Beside a main bale spear sit two thin spears that keep the bale from turning. Each needs a socket on the frame's lower beam.

The beam's top is flat, 108 mm from front edge to rear edge, and the socket is welded onto it lengthwise, front to back. It may not overhang either edge, since forks slide past in front and the loader's carrier bears behind. The spear's shank is 31.75 mm in diameter, with a cross hole 48 mm behind the socket's mouth. An M8 bolt from above must engage that hole and stop the spear pulling out when the bale is dropped. The bolt has to be held by the socket itself, with no loose nut. The main spear carries the bale's weight.

Users push the spears in by hand, at knee height, in poor light. Two per attachment: 6,000 a year.

With no nut allowed, the wall has to hold the thread, and that sets the tube. A heavy S355 tube, 50.8 mm outside with a 32.5 mm bore, leaves 9.15 mm, or seven turns of M8. The bore gives the spear 0.75 mm of play.

At 96 mm long the socket fits on the 108 mm beam with 12 mm to spare. The tapped hole is at mid-length, 48 mm from the mouth, in line with the spear's cross hole.

To help a user find the socket, the mouth flares to 44 mm and narrows to the bore over 28 mm. The flare ends well before the thread, so it takes nothing from the wall there, and 68 mm of straight bore still guides the shank. The tube is turned, then drilled and tapped. The outer rims have 0.5 mm chamfers.

The part in FreeCAD (millimetres):

```python
"""Stabiliser sleeve. The mouth is at z = 0, the bolt's thread toward +y."""

import FreeCAD as App
import Part
from FreeCAD import Vector

STAB_D = 50.8
STAB_MOUTH = 44
STAB_L = 96
STAB_CHAMFER = 0.5
STAB_BORE, STAB_FUNNEL = 32.5, 28  # behind the flared mouth, for a 1-1/4 in stabiliser spear
BOLT_D = 8

profile = Part.makePolygon([
    Vector(STAB_MOUTH / 2, 0, 0),
    Vector(STAB_BORE / 2, 0, -STAB_FUNNEL),
    Vector(STAB_BORE / 2, 0, -STAB_L),
    Vector(STAB_D / 2 - STAB_CHAMFER, 0, -STAB_L),
    Vector(STAB_D / 2, 0, -STAB_L + STAB_CHAMFER),
    Vector(STAB_D / 2, 0, -STAB_CHAMFER),
    Vector(STAB_D / 2 - STAB_CHAMFER, 0, 0),
    Vector(STAB_MOUTH / 2, 0, 0),
])
sleeve = Part.Face(profile).revolve(Vector(0, 0, 0), Vector(0, 0, 1), 360)
bolt_hole = Part.makeCylinder(BOLT_D / 2, STAB_D, Vector(0, 0, -STAB_L / 2), Vector(0, 1, 0))

result = sleeve.cut(bolt_hole)
Part.show(result)
```
